A status lamp on a router's main board has to be seen on the outside of a fan module. Design the part that brings its light there. Take the centre of the window, on the module's outer face, as datum.

The lamp is 3 mm across and shines upward. Its centre is 64 in, its top 28.2 below, in the same upright plane. The window is 3.6 in diameter. Behind it lies a fan's corner hole, from 2 to 30 in, which narrows from 3.6 at its ends to 3.3 in the middle. The part enters from the inner end.

The only fixing near the lamp is a shoulder screw, 4 in diameter, parallel to the hole, 30.9 below and 2 to the left, seen from outside. Between its head, 47 in, and a floating plastic ear there is 2.3 of free length; the ear must stay free.

The inner end is exposed whenever the module is out of the router. Air to 70 °C. Make 20,000 a year.

Clear polycarbonate suits this: it is tough, and stands 70 °C. The pipe is a 3 mm round, moulded between polished halves, and passes the hole's 3.3 mm waist with 0.15 mm all round.

From the window it runs straight, slopes down at 50° and ends upright, 0.7 mm above the lamp. The bends have a 6 mm radius and turn by 50° at most. Light along the axis therefore meets the outer wall at 40° or more from square, beyond the 39° at which polycarbonate reflects fully.

An upright and a level bar brace the slope, since the exposed end will be knocked. The upright ends in an eye, 2 mm thick with a 4.15 mm hole, which sits on the shoulder screw with 0.3 mm to spare and so does not clamp the ear. Gussets widen its root.

All branches lie in one parting plane, and a side pin forms the eye's hole. The eye stands 5.6 mm deep in one half, where polished steel would drag on sides without draft. The flat sides of the eye, upright, bar and gussets therefore lean in by 1° from the parting plane, which takes 0.1 mm off each face of the eye at its far edge. The pipe's ends stay square, as they are only 1.5 mm deep in each half. The gate is under the eye, out of the light's way.

CAD program (CadQuery, mm):

```python
"""Light pipe. The origin is the centre of the window; x runs in, y up and z to the right, seen from outside."""

from math import cos, radians, sin, tan
import cadquery as cq

T = 1
HEIGHT = 41.2
PLATE_X = -2 * T
SHOULDER_L = 5
FLOAT = 0.5
END_PLAY = 0.3
FAN = 40
FAN_PITCH = 32
FAN_Z = HEIGHT - FAN / 2
SOCKET_X = 38
SOCKET_H = 9.6
SOCKET_Z = T + FLOAT + SOCKET_H / 2
EAR_L = SHOULDER_L - END_PLAY
EAR_PITCH = 36
PIPE_D, PIPE_BEND, PIPE_KNEE, PIPE_TIP, PIPE_SLOPE, PIPE_DROP = 3, 6, 45.3, 64, 50, 27.5
POST_T, BRACE_W, BRACE_DROP, BRACE_H, EYE_D = 2, 2.4, 25.5, 2.8, 7.2
POST_X = SOCKET_X + EAR_L + END_PLAY - PLATE_X
EYE_HOLE = 4.15
GUSSET_HALF = 2.4
GUSSET_L = 8
DRAFT = 1  # degrees, from the parting plane at z = 0
fan_holes = [(y * FAN_PITCH / 2, FAN_Z + z * FAN_PITCH / 2) for z in (-1, 1) for y in (-1, 1)]
*screw_holes, pipe_hole = fan_holes  # three screws hold the fan; its fourth hole takes the light pipe
eye_y, eye_z = SOCKET_Z - pipe_hole[1], pipe_hole[0] - EAR_PITCH / 2

slope = radians(PIPE_SLOPE)
lean = tan(radians(DRAFT))
fall, brace = (PIPE_TIP - PIPE_KNEE) * tan(slope), -BRACE_DROP - BRACE_H / 2

# Distance from each corner of the path to the ends of its bend
knee = PIPE_BEND * tan(slope / 2)
elbow = PIPE_BEND * tan((radians(90) - slope) / 2)
path = (
    cq.Workplane("XY")
    .moveTo(0, 0)
    .lineTo(PIPE_KNEE - knee, 0)
    .tangentArcPoint((PIPE_KNEE + knee * cos(slope), -knee * sin(slope)), relative=False)
    .lineTo(PIPE_TIP - elbow * cos(slope), -fall + elbow * sin(slope))
    .tangentArcPoint((PIPE_TIP, -fall - elbow), relative=False)
    .lineTo(PIPE_TIP, -PIPE_DROP)
)
pipe = cq.Workplane("YZ").circle(PIPE_D / 2).sweep(path)

def section(start, thickness, half):
    """A flat limb's section: full at the parting plane, and drafted from there to half its width on either side."""
    end, inset = start + thickness, half * lean
    return [(start, 0), (start + inset, half), (end - inset, half), (end, 0), (end - inset, -half), (start + inset, -half)]


# Upright, which ends within the pipe, and level brace, which starts within the upright
root = POST_X + POST_T / 2
upright = (
    cq.Workplane("XZ", origin=(0, brace, 0))
    .polyline(section(POST_X, POST_T, BRACE_W / 2))
    .close()
    .extrude(brace + PIPE_D / 3)
)
level = (
    cq.Workplane("YZ", origin=(root, 0, 0))
    .polyline(section(brace, BRACE_H, BRACE_W / 2))
    .close()
    .extrude(PIPE_TIP - root)
)

# The brace flares at its root, and the upright into an eye, which sits unclamped on the shoulder screw.
# Both outlines are drawn out too thick, then cut to the drafted section of their limb.
upright_room = cq.Workplane("XZ").polyline(section(POST_X, POST_T, EYE_D)).close().extrude(EYE_D - eye_y)
level_room = (
    cq.Workplane("YZ", origin=(POST_X, 0, 0))
    .polyline(section(brace, BRACE_H, EYE_D))
    .close()
    .extrude(PIPE_TIP - POST_X)
)
neck = POST_X + POST_T - GUSSET_HALF * lean
gusset = (
    cq.Workplane("XZ", origin=(0, brace - BRACE_H, 0))
    .polyline([
        (root, -GUSSET_HALF), (neck, -GUSSET_HALF), (POST_X + GUSSET_L, -BRACE_W / 2),
        (POST_X + GUSSET_L, BRACE_W / 2), (neck, GUSSET_HALF), (root, GUSSET_HALF),
    ])
    .close()
    .extrude(-3 * BRACE_H)
    .intersect(level_room)
)
foot, side, top = eye_y - EYE_D / 2, eye_z - EYE_D / 2, brace + BRACE_H
eye = (
    cq.Workplane("YZ", origin=(POST_X - POST_T, 0, 0))
    .polyline([
        (foot - side * lean, side), (eye_y + 2, side), (top, -GUSSET_HALF), (top + POST_T, -BRACE_W / 2),
        (top + POST_T, BRACE_W / 2), (top, GUSSET_HALF), (foot - GUSSET_HALF * lean, GUSSET_HALF),
    ])
    .close()
    .moveTo(eye_y, eye_z)
    .circle(EYE_HOLE / 2)
    .extrude(3 * POST_T)
    .edges("|X and <Z")
    .fillet(EYE_D / 2)
    .edges("|X and <Y and >Z")
    .fillet(GUSSET_HALF)
    .intersect(upright_room)
)

result = pipe.union(upright).union(eye).union(gusset).union(level)
```
